An expanding shaft grips cardboard cores from inside. Air swells a rubber hose within the shaft, and bars push lugs out through slots. This is one of its bars. Datum: the shaft's axis and the middle of its length.

- Shaft tube: 74 mm outside, 60 mm bore.
- Slots: eight in a row at a pitch of 175 mm, 95 × 10 mm with round ends, centred on the middle.
- Hose: 40 mm outside when empty, 6 bar when full.
- Core bore: 76.2 mm. The lugs must reach it with travel to spare and draw in clear of it.
- Two bowed leaf springs, 64 × 8 × 0.4 mm, push the bar back from the tube's bore and must stay in place.
- Length free inside the tube: 1336 mm.
- Six bars share the circumference.
- 240 a year.

Eight loose lugs would each need springs and could tip. One strip carries them all, so they rise together on two springs.

It is milled from 6061-T6, which is light in a turning shaft. The strip is 14 × 6.5 mm and 1324 mm long, and lies on the hose. The lugs measure 94 × 9.8 mm, which leaves 1 mm of play along the slot and 0.2 mm across it. Their flat tops lie level with the shaft at rest, with edges 0.3 mm proud, still 0.8 mm clear of the core.

The strip's edges meet the tube's bore after about 2.7 mm of lift. The lugs' edges touch the core after 0.8 mm.

Two pockets 67 mm long and 1 mm deep, between lugs at 350 mm either side of the middle, keep the springs in place. They are the weak sections: 6 bar on a 14 mm strip over the 81 mm between lugs gives 6.9 N m, or 96 MPa, well below the alloy's yield.

CAD program (CadQuery, mm):

```python
"""Long lug bar."""

import cadquery as cq


def row_of(count, pitch, middle=0):
    return [middle + (k - (count - 1) / 2) * pitch for k in range(count)]


AIR_SHAFT_D = 74
LUG = (95, 10)
LUG_PITCH = 175
LUG_COUNTS = (8, 7)
LUG_PLAY = (1, 0.2)  # in their slots, along and across
LUG_TOP = tuple(size - play for size, play in zip(LUG, LUG_PLAY))
LUG_STRIP = (14, 6.5)
LUG_SPRING = (64, 8, 0.4)
LUG_POCKET = 1
LUG_BAR_L = [(count - 1) * LUG_PITCH + LUG[0] + 4 for count in LUG_COUNTS]
LUG_SPRINGS = [row_of(2, (count - 4) * LUG_PITCH) for count in LUG_COUNTS]
BLADDER_D = 40
LUG_SEAT = BLADDER_D / 2 + LUG_STRIP[1] - LUG_POCKET


def lug_bar(k):
    (length, width), row = LUG_TOP, row_of(LUG_COUNTS[k], LUG_PITCH)
    floor, top = BLADDER_D / 2, BLADDER_D / 2 + LUG_STRIP[1]
    strip = (
        cq.Workplane("YZ", origin=(floor, 0, 0))
        .rect(LUG_STRIP[0], LUG_BAR_L[k])
        .extrude(LUG_STRIP[1])
    )
    lugs = (
        cq.Workplane("YZ", origin=(floor, 0, 0))
        .pushPoints([(0, middle) for middle in row])
        .slot2D(length, width, 90)
        .extrude(AIR_SHAFT_D / 2 - floor)
    )
    spring_pockets = (
        cq.Workplane("YZ", origin=(LUG_SEAT, 0, 0))
        .pushPoints([(0, middle) for middle in LUG_SPRINGS[k]])
        .rect(LUG_SPRING[1] + 0.2, LUG_SPRING[0] + 3)
        .extrude(top - LUG_SEAT)
        .edges("|X")
        .fillet(2)
    )
    return strip.union(lugs).cut(spring_pockets)


result = lug_bar(0)
```
